A valve's rating has to stay readable for years in rain and condensation, on a flat iron pad 25.4 mm wide that runs from 42 to 105.7 mm above the pipe's axis. Two drive rivets of 2 mm, with heads 1.3 mm high, sit on the pad's centreline at 46.5 and 101.5 mm. A pipe flange may pass only 2 mm in front of the pad, and nothing may touch it. 10,000 a year.

The flange leaves 2 - 1.3 = 0.7 mm under the rivet heads. Sheet of 0.5 mm fits with 0.2 mm to spare. Aluminium 5052 doesn't rust and is easy to blank.

The plate is 25 × 61 mm, centred 74 mm above the pipe's axis. It stays just inside the pad on every side, so no edge stands out to catch a hand or lift. Its corners are rounded to R2.

Two holes of 2.2 mm lie 55 mm apart and clear the rivets by 0.1 mm all round. They leave 1.9 mm of metal to the plate's ends, enough to pierce without tearing. Holes and outline are cut in one stroke of one die, so their positions always agree.

A blank plate would show no rating, so DN40 and PN16 are engraved in its front, 0.15 mm deep in characters 3 mm high, and rain can't wash them off. Behind them 0.5 - 0.15 = 0.35 mm of metal remains. The pipe flange is 150 mm across and hides the plate up to 150 / 2 = 75 mm above the pipe's axis, so the two lines stand just under the upper rivet, between 90 and 98 mm.

CAD program (CadQuery, mm):

```python
"""Nameplate. Origin: the middle of its back, 74 mm above the pipe's axis; y points up the pad, z out of it."""

import cadquery as cq

TAG_W = 25
TAG_H = 61
TAG_T = 0.5
TAG_R = 2
RIVET_PITCH = 55
TAG_HOLE = 2.2
RIVETS = [(0, -RIVET_PITCH / 2), (0, RIVET_PITCH / 2)]
MARKING = [("DN40", 21), ("PN16", 16)]  # each line and the height of its foot: above the pipe flange's edge
MARK_DEPTH = 0.15
LETTER_W = 2
LETTER_PITCH = 2.8
# Characters 3 high, drawn here so that no font is needed: the outline, then the island inside it
LETTERS = {
    "D": [[(0, 0), (1.4, 0), (2, 0.6), (2, 2.4), (1.4, 3), (0, 3)],
          [(0.5, 0.5), (1.2, 0.5), (1.5, 0.8), (1.5, 2.2), (1.2, 2.5), (0.5, 2.5)]],
    "N": [[(0, 0), (0.5, 0), (0.5, 2), (1.5, 0), (2, 0), (2, 3), (1.5, 3), (1.5, 1), (0.5, 3), (0, 3)]],
    "P": [[(0, 0), (0.5, 0), (0.5, 1.2), (1.6, 1.2), (2, 1.6), (2, 2.6), (1.6, 3), (0, 3)],
          [(0.5, 1.7), (1.5, 1.7), (1.5, 2.5), (0.5, 2.5)]],
    "0": [[(0.5, 0), (1.5, 0), (2, 0.5), (2, 2.5), (1.5, 3), (0.5, 3), (0, 2.5), (0, 0.5)],
          [(0.7, 0.5), (1.3, 0.5), (1.5, 0.7), (1.5, 2.3), (1.3, 2.5), (0.7, 2.5), (0.5, 2.3), (0.5, 0.7)]],
    "1": [[(0.8, 0), (1.3, 0), (1.3, 3), (0.9, 3), (0.3, 2.4), (0.3, 1.8), (0.8, 2.3)]],
    "4": [[(1.2, 0), (1.7, 0), (1.7, 0.7), (2, 0.7), (2, 1.2), (1.7, 1.2), (1.7, 3), (1.2, 3), (0, 1.2), (0, 0.7), (1.2, 0.7)],
          [(0.6, 1.2), (1.2, 1.2), (1.2, 2.1)]],
    "6": [[(0.4, 0), (1.6, 0), (2, 0.4), (2, 1.8), (0.5, 1.8), (0.5, 2.5), (2, 2.5), (2, 3), (0.4, 3), (0, 2.6), (0, 0.4)],
          [(0.5, 0.5), (1.5, 0.5), (1.5, 1.3), (0.5, 1.3)]],
}

tag = (
    cq.Workplane("XY")
    .rect(TAG_W, TAG_H)
    .extrude(TAG_T)
    .edges("|Z")
    .fillet(TAG_R)
    .faces(">Z")
    .workplane(origin=(0, 0, TAG_T))
    .pushPoints(RIVETS)
    .hole(TAG_HOLE)
)

# Engrave the rating in the front
for line, y in MARKING:
    for k, letter in enumerate(line):
        x = (k - (len(line) - 1) / 2) * LETTER_PITCH - LETTER_W / 2
        cutter = cq.Workplane("XY", origin=(x, y, TAG_T - MARK_DEPTH))
        for loop in LETTERS[letter]:
            cutter = cutter.polyline(loop).close()
        tag = tag.cut(cutter.extrude(TAG_T))

result = tag
```
